Design the endless track for one side of a pool robot.

- Two wheels, 295 mm between fixed axles; there is no tensioner. The track runs on a radius of 60 mm.
- Each wheel has 26 notches, 7.4 wide at the mouth, 5.8 at the floor and 9.3 deep. Along the axle they are open for 24.8 mm, between a flange and a cap. The wheels' inner faces are 175 mm from the robot's middle, its side wall 160 mm.
- The axles are 66 mm above the floor, and the wheels must not touch it.
- Pull: 50 N steady, about 100 N at peak, both ways, at about 11 m/min.
- Grip on wet tiles and liner, with no marks on either.
- Chlorinated water, sun, sand. Owners should be able to pull it on by hand.
- Width at most 45 mm. 40,000 a year.

With fixed axles the track itself has to be the spring. I mould it in polyurethane of 90 Shore A, as an oval for 291 mm between centres. On the wheels it stretches by 0.8%, to about 27 N in each run (27 MPa x 120 mm² x 0.83%). A steady pull of 50 N moves 25 N from one run to the other, so neither goes slack while the track is new. But polyurethane held at a stretch loses tension in time: with a third gone, 18 N are left, and a run goes slack from 36 N of pull. At peak one does from the first day. The tall teeth have to keep the mesh in both cases.

The belt is 3 mm thick and 40 mm wide, with 3 mm lugs outside: 60 + 3 + 3 gives the 66 mm to the floor. Peak pull stresses it by about 1 MPa.

Inside are 66 teeth, 26 to a wheel's full turn. They are 9 mm high and taper from 4.9 mm at the belt's face to 2 mm, which leaves 1.3 mm a side at the notch's mouth. They are 23.2 mm long and so run 0.8 mm clear of flange and cap. The two mould halves part through the teeth.

CAD program (CadQuery, mm):

```python
"""Track. Polyurethane of 90 Shore A, drawn as moulded; the mould is an oval, not a ring.
The origin is midway between the axles, at their height; z points outward from the belt's inner edge, 165 mm from the robot's middle."""

from math import degrees, pi
import cadquery as cq

WHEELBASE, AXLE_Z = 295, 66
TRACK_Y, TRACK_W, BELT_T, LUG_H = 165, 40, 3, 3
WHEEL_R = AXLE_Z - LUG_H - BELT_T
WHEEL_TEETH, RUN_TEETH, TOOTH_H = 26, 20, 9  # the track's inner teeth
TOOTH_W = (5.2, 2)
TRACK_SPAN = WHEELBASE - 4  # as moulded: the wheels stretch a track by 0.8%, to 27 N in each run
WEB_Y, RIM_Y, WEB_T = 175, 202, 2.2  # a wheel's inner and outer face, and its web

BELT_R = WHEEL_R + BELT_T / 2  # the belt's middle, which keeps its length as it bends
TRACK_PITCH = (TRACK_SPAN + pi * BELT_R) / (RUN_TEETH + WHEEL_TEETH / 2)


def turned(angle):
    """A turn about z, in degrees."""
    return cq.Location((0, 0, 0), (0, 0, 1), angle)


def track_places():
    """Each lug's place on the belt's inner face, with x outward."""
    places = []
    for turn in (0, 180):
        for k in range(-(WHEEL_TEETH // 4), WHEEL_TEETH // 4 + 1):
            angle = degrees(k * TRACK_PITCH / BELT_R)
            places.append(turned(turn) * cq.Location((TRACK_SPAN / 2, 0, 0)) * turned(angle) * cq.Location((WHEEL_R, 0, 0)))
        for k in range(RUN_TEETH):
            x = (k - (RUN_TEETH - 1) / 2) * TRACK_PITCH
            places.append(turned(turn) * cq.Location((x, WHEEL_R, 0)) * turned(90))
    return places


lug = (
    cq.Workplane("XY")
    .polyline([(BELT_T - 1, -3.8), (BELT_T + LUG_H, -2), (BELT_T + LUG_H, 2), (BELT_T - 1, 3.8)])
    .close()
    .extrude(TRACK_W)
    .val()
)
tooth = (  # inner teeth, between the wheels' flanges and caps
    cq.Workplane("XY", origin=(0, 0, WEB_Y + WEB_T + 0.8 - TRACK_Y))
    .polyline([(1, -TOOTH_W[0] / 2), (1, TOOTH_W[0] / 2), (-TOOTH_H, TOOTH_W[1] / 2), (-TOOTH_H, -TOOTH_W[1] / 2)])
    .close()
    .extrude(RIM_Y - WEB_Y - WEB_T - 1.6)
    .val()
)

places = cq.Workplane("XY").pushPoints(track_places())
inside = cq.Workplane("XY").slot2D(TRACK_SPAN + 2 * WHEEL_R, 2 * WHEEL_R).extrude(TRACK_W)
track = (
    cq.Workplane("XY")
    .slot2D(TRACK_SPAN + 2 * (WHEEL_R + BELT_T), 2 * (WHEEL_R + BELT_T))
    .extrude(TRACK_W)
    .cut(inside)
    .union(places.eachpoint(lambda place: lug.moved(place)))
    .union(places.eachpoint(lambda place: tooth.moved(place)))
)

result = track
```
